The electronics and roll drive of a pipe camera sit in a sealed tubular housing, which is clamped to the crawler along its length.

- Outside: 76 h8, held in half-round seats of 76.2 mm.
- Length between the shoulders of front and rear plugs: 302 mm.
- Front plug: 71.92 mm across for 28.9 mm, 70.4 beyond, with an O-ring 37 mm from the front end.
- Rear plug: 71.92 mm across for 7.9 mm, 70.4 beyond, with an O-ring 15 mm from the rear end.
- Both O-rings: 2 mm cord on a root of 67.4 mm.
- Each plug has three M2.5 tapped holes, at both sides and below: 27 mm from the front end in the front plug, 6 mm from the rear end in the rear one.
- Contents up to 69 mm across slide in from the front.
- Charged to 0.7 bar; 10 m of sewage outside. The charge pushes each plug out with about 270 N.
- 150 a year.

Sewage, grit and a clamp on the outside call for stainless 316. Heavy tube is turned outside and bored from both ends, which gives a true 76 mm for the clamp.

The middle bore is 70 mm and leaves 3 mm of wall. Pressure hardly loads it: 0.1 MPa x 38 / 3 is little over 1 MPa. The wall is there for clamping, handling and screw heads.

The O-rings seal in seats of 70.5 mm, squeezed from 2 to 1.55 mm. Each plug is held by three countersunk M2.5 screws, about 90 N each, and an O-ring dragged over their holes would be cut. So the holes lie in wider mouths of 72 mm, which the rings, 71.4 mm across in their grooves, pass without touching. Ramps of 15 degrees then lead them into their seats. The screws sit at the sides and below, 0.15 mm under the surface, clear of the clamp.

CAD program (CadQuery, mm):

```python
"""Barrel. z runs to the rear along its axis, with the front end at z = -52 and the rear end at z = 250; y points up."""

import cadquery as cq

FRONT = (-1, 0, 0)
REAR = (1, 0, 0)
CLEARANCE = {2: 2.4, 2.5: 2.9, 3: 3.4, 4: 4.5, 5: 5.5, 6: 6.6, 8: 9}
SUNK_HEAD = 2.24  # ISO 10642 head over the thread's diameter

BARREL_D = 76
BARREL_SPAN = (-52, 250)
BARREL_BORE, BARREL_SEAT, BARREL_MOUTH, MOUTH_Z, BARREL_RAMP = 70, 70.5, 72, (-22.8, 241.8), 2.8
NOSE_REAR = -8
CAP_FRONT = 230
BARREL_SCREW_Z = (-25, 244)
BARREL = [(BARREL_D / 2, BARREL_SPAN[0]), (BARREL_D / 2, BARREL_SPAN[1]), (BARREL_MOUTH / 2 + 0.5, BARREL_SPAN[1]), (BARREL_MOUTH / 2, BARREL_SPAN[1] - 1.5), (BARREL_MOUTH / 2, MOUTH_Z[1]),
          (BARREL_SEAT / 2, MOUTH_Z[1] - BARREL_RAMP), (BARREL_SEAT / 2, CAP_FRONT - 1), (BARREL_BORE / 2, CAP_FRONT - 2), (BARREL_BORE / 2, NOSE_REAR + 2), (BARREL_SEAT / 2, NOSE_REAR + 1),
          (BARREL_SEAT / 2, MOUTH_Z[0] + BARREL_RAMP), (BARREL_MOUTH / 2, MOUTH_Z[0]), (BARREL_MOUTH / 2, BARREL_SPAN[0] + 1.5), (BARREL_MOUTH / 2 + 0.5, BARREL_SPAN[0])]
BARREL_WAYS, BARREL_SUNK = (REAR, FRONT, (0, -1, 0)), 0.15  # REAR and FRONT are only +X and -X here, the barrel's two sides; the heads are sunk under the surface, clear of the clamp's seats


barrel = cq.Workplane("XZ").polyline(BARREL).close().revolve(360, (0, 0), (0, 1))

for w in BARREL_WAYS:
    side = cq.Plane(origin=tuple(c * BARREL_D / 2 for c in w), xDir=(0, 0, 1), normal=w)
    barrel = (
        barrel.copyWorkplane(cq.Workplane(side))
        .pushPoints([(z, 0) for z in BARREL_SCREW_Z])
        .cskHole(CLEARANCE[2.5], SUNK_HEAD * 2.5 + 2 * BARREL_SUNK, 90, depth=3 + BARREL_SUNK)
    )

result = barrel
```
